- Carries 42 A continuously along a short stretch of a power supply's circuit board, in parallel with the board's copper.
- Datum: the midpoint between two plated slots, on the board's surface.
- Slots: 8.2 × 1.77, long side in line with the bar, centres 19 apart. Board 1.57 thick.
- Other copper crosses between the slots; stay at least 1 above it.
- The joint is wave soldered, so the bar must stand by itself at the right height.
- Up to 28 of height is free above the board. Air flows past at up to 55 °C.
- Two per module: 200,000 a year.

Height is free and board area is scarce, so the bar stands on edge. It is copper strip 1.52 mm thick, stamped flat with no bends, then tumbled and tinned for soldering.

Above the board it is 26 mm long and 14 mm high. The smallest section between the legs is 12.5 × 1.52 = 19 mm², which carries 42 A at 2.2 A/mm². Each leg is 7 mm wide, 10.6 mm², at 3.9 A/mm².

The legs reach 1.2 mm through the board for the solder. Beside each leg, on its inner side, a 0.75 mm shoulder rests on the slot's rim and sets the height; it overlaps the rim by 0.15 mm in the middle and more at its edges. Between the shoulders the lower edge is cut back by 1.5 mm and clears the copper that crosses there. The upper corners are rounded by 1.5 mm.

The part in FreeCAD (millimetres):

```python
"""Bus bar."""

import FreeCAD as App
import Part
from FreeCAD import Vector

PCB_T = 1.57
BAR_T = 1.52
BAR_H = 14
BAR_LEG = 7
BAR_PITCH = 19
BAR_SHOULDER, BAR_LIFT = 0.75, 1.5  # the bar stands on its own pads and clears the copper between them


def edges_along_y(box):
    return [e for e in box.Edges if abs(e.Vertexes[0].Y - e.Vertexes[-1].Y) > 0.01]


bar_w = BAR_PITCH + BAR_LEG
bar = Part.makeBox(bar_w, BAR_T, BAR_H, Vector(-bar_w / 2, -BAR_T / 2, 0))
bar = bar.makeFillet(1.5, [e for e in edges_along_y(bar) if e.CenterOfMass.z > BAR_H - 0.01])

leg_z = PCB_T + 1.2
legs = [
    Part.makeBox(BAR_LEG, BAR_T, 2 * leg_z, Vector(x - BAR_LEG / 2, -BAR_T / 2, -leg_z))
    for x in (-BAR_PITCH / 2, BAR_PITCH / 2)
]

relief_w = BAR_PITCH - BAR_LEG - 2 * BAR_SHOULDER
relief = Part.makeBox(relief_w, 2 * BAR_T, 2 * BAR_LIFT, Vector(-relief_w / 2, -BAR_T, -BAR_LIFT))
relief = relief.makeFillet(0.8, edges_along_y(relief))

result = bar.multiFuse(legs).cut(relief).removeSplitter()
Part.show(result)
```
